- Insulates a steel rod from the end plate that it carries, on the plate's inner side.
- The rod is 10 mm in diameter. The plate is 2 mm thick with a 19 mm hole.
- On the far side sits a cap with a socket 18.5 mm across and 4.5 mm deep, open toward the plate.
- A steel washer 20 mm across presses on this part. Its nut is tightened to 10 N m, about 5 kN.
- The rod may reach 660 V if its inner insulation fails: at least 7 mm over surfaces from rod to plate.
- Heat led along the rod, taken as 150 °C; dust.
- 24,000 a year.

What matters most is the edge of the plate's hole, close around the rod. A spigot fills the hole and enters the cap, so the surface path has to go around its end.

- The spigot is 18 mm across and 6 mm long: 2 mm in the plate and 4 mm in the socket, with 0.5 mm free so that the flanges take the clamp. The path is about 3.4 mm across its end and 4 mm back along its side, just over 7 mm.
- The flange is 30 mm across and 7 mm thick. The washer sits almost wholly over the hole, so 5 kN has to shear outward: π x 19 x 7 = 418 mm², or 12 MPa.
- Glass-filled polyester (BMC) insulates, and it creeps little when warm and clamped.
- It is compression moulded, so all walls have 1 degree of draft. The bore is 10.5 mm at its narrowest and widens toward the spigot's end.
- The outer rim is rounded to 1.5 mm.

The model, in CadQuery:

```python
"""Spigot bush. Sits inside the plate; its spigot passes through into the cap bush."""

import cadquery as cq

BUSH_D = 30
BUSH_H = 7
BUSH_R = 1.5
DRAFT = 1
ROD_BORE = 10.5
SPIGOT_D = 18
SPIGOT_H = 6

bush = (
    cq.Workplane("XY")
    .circle(BUSH_D / 2)
    .extrude(BUSH_H, taper=DRAFT)
    .faces(">Z")
    .edges()
    .fillet(BUSH_R)
)

# The YX plane faces down, so the spigot and the bore run towards -Z
spigot = cq.Workplane("YX").circle(SPIGOT_D / 2).extrude(SPIGOT_H, taper=DRAFT)
bore = (
    cq.Workplane("YX", origin=(0, 0, BUSH_H))
    .circle(ROD_BORE / 2)
    .extrude(BUSH_H + SPIGOT_H, taper=-DRAFT)
)

result = bush.union(spigot).cut(bore)
```
